A player sets a ball machine with four dials on a small box. You design its upper shell; 20,000 a year.

Datum: centre of the box, table at z = 0. The lower shell ends at z = 10, is 70 × 135 mm there with 4 mm corners, and sends 2.9 mm screws up at (±29.5, ±62). Its bosses have round recesses, 5.2 mm across and 1.5 deep.

The circuit board is 48 × 129 × 1.6 mm, with 3.2 mm holes at (0, ±59). Four potentiometers stand on it at x = 0, y = ±14 and ±42. Each body is 10 mm high, with an M7 bush 5 mm long above it, a 2 mm nut and a 20 mm knob that turns 300°.

At the +y end a supply plug (10.5 mm opening) and a cable's strain relief (10 mm hole, 9 across flats) pass at x = −14 and 14, centred on z = 10. The plug's socket hangs under the board, its axis 6.5 mm below the board's underside. Expect drops from table height.

The socket and the dials fix the height: the plug's axis at 10, then 6.5 to the board, 1.6 of board, 10 of dial and 2 of roof make 30.1 mm. I set the roof's outside at z = 30 and its thickness at 2 mm, so the 5 mm bush leaves 3 mm for its nut. Two bosses hang 10 mm from the roof, as long as the potentiometers are high. The board then rests on bosses and dials together, and tightening the nuts does not bend it.

ABS takes drops from a table. The shell is one straight pull from the seam, with 1.5° of draft and rounded edges.

Four screw bosses are tied into the corners, 2.5 mm clear of the board's sides. Each ends in a 5 mm spigot, 1.3 mm long, that nests in the lower shell and lines up the seam. The two end openings are cut as half holes, so the strain relief is simply enclosed when the box closes. The plug goes in from outside afterwards.

Round each 7.5 mm dial hole are six ticks, 60° apart and 0.3 mm deep. They start 10.8 mm out, just beyond the knob's edge.

The model, in CadQuery:

```python
"""Controller top."""

import math
import cadquery as cq

DRAFT, RIB_DRAFT = 1, 0.6
THIN_WALL = 2
PILOT = 2.3
BOSS_D = 6.4
CABLE_D = 5
CABLE_BUSH = (CABLE_D, 10, 9, THIN_WALL, 13, 5.6, 14)
BOX_W = 70
BOX_L = 135
BOX_H = 30
BOX_SPLIT = 10
BOX_SCREWS = [(x, y) for x in (-29.5, 29.5) for y in (-62, 62)]
POT_YS, POT_H, DIAL_TURN, DIAL_TICKS, DIAL_TICK_R = (42, 14, -14, -42), 10, 300, 6, 12
CONTROL_Z = BOX_H - THIN_WALL - POT_H
CONTROL_SCREWS = [(0, 59), (0, -59)]
JACK_X = -14
JACK_PORT = 10.5
BOX_CABLE_X = 14


def polar(radius, angle, centre=(0, 0)):
    return centre[0] + radius * math.cos(math.radians(angle)), centre[1] + radius * math.sin(math.radians(angle))


def slope(angle):
    return math.tan(math.radians(angle))


def level(z):
    return cq.Workplane("XY", origin=(0, 0, z))


def front(x, y, z):
    """The upright plane at y, its normal toward -y."""
    return cq.Workplane("XZ", origin=(x, y, z))


def double_d(plane, d, across, depth):
    """Body of a strain relief's hole, the flats toward y of the plane."""
    return plane.circle(d / 2).extrude(depth).intersect(plane.rect(2 * d, across).extrude(depth))


def bosses(places, z, d, height, angle=RIB_DRAFT):
    """Round bosses from a plane, d across there, with draft."""
    end = d / 2 - abs(height) * slope(angle)
    cone = cq.Solid.makeCone(d / 2, end, abs(height), dir=cq.Vector(0, 0, height))
    return level(z).pushPoints(places).eachpoint(lambda place: cone.moved(place), True)


def pilots(places, z, depth, d=PILOT):
    """Cored holes for tapping screws."""
    return bosses(places, z, d, depth)


def corner_boss(x, y):
    """Screw boss with a web that runs out into the corner of the box."""
    r, tip_r = 2.9, 0.7
    tip = (x + math.copysign(4, x), y + math.copysign(4, y))
    out = math.degrees(math.atan2(tip[1] - y, tip[0] - x))
    lean = math.degrees(math.acos((r - tip_r) / math.dist((x, y), tip)))
    return (
        level(BOX_SPLIT)
        .moveTo(*polar(r, out + lean, (x, y)))
        .threePointArc(polar(r, out + 180, (x, y)), polar(r, out - lean, (x, y)))
        .lineTo(*polar(tip_r, out - lean, tip))
        .threePointArc(polar(tip_r, out, tip), polar(tip_r, out + lean, tip))
        .close()
        .extrude(BOX_H, taper=-RIB_DRAFT)
    )


def box_body(height, inset):
    """One shell of the controller as a solid, from the seam up."""
    outline = cq.Sketch().rect(BOX_W - 2 * inset, BOX_L - 2 * inset).vertices().fillet(4 - inset)
    return (
        level(BOX_SPLIT)
        .placeSketch(outline)
        .extrude(height - inset, taper=1.5)
        .faces(">Z")
        .edges()
        .fillet(2.5 - inset)
    )


roof = BOX_H - THIN_WALL

cavity = box_body(BOX_H - BOX_SPLIT, THIN_WALL)
for x, y in BOX_SCREWS:  # bosses, tied into the corners
    cavity = cavity.cut(corner_boss(x, y))
cavity = cavity.cut(bosses(CONTROL_SCREWS, CONTROL_Z, BOSS_D, POT_H, -DRAFT))

top = (
    box_body(BOX_H - BOX_SPLIT, 0)
    .cut(cavity)
    .union(bosses(BOX_SCREWS, BOX_SPLIT, 5, -1.3, 10))
    .cut(pilots(BOX_SCREWS, BOX_SPLIT - 2, roof - BOX_SPLIT + 1))
    .cut(pilots(CONTROL_SCREWS, CONTROL_Z, POT_H))
    .cut(level(roof).pushPoints([(0, y) for y in POT_YS]).circle(7.5 / 2).extrude(THIN_WALL))
)

for y in POT_YS:  # ticks that the dials are read by
    ticks = (
        cq.Workplane("XY", origin=(0, y, BOX_H))
        .polarArray(DIAL_TICK_R, -DIAL_TURN / 2, DIAL_TURN, DIAL_TICKS)
        .rect(2.4, 0.8)
        .extrude(-0.3)
    )
    top = top.cut(ticks)

top = top.cut(front(JACK_X, BOX_L / 2 + 1, BOX_SPLIT).circle(JACK_PORT / 2).extrude(4))
top = top.cut(double_d(front(BOX_CABLE_X, BOX_L / 2 + 1, BOX_SPLIT), *CABLE_BUSH[1:3], 4))

result = top
```
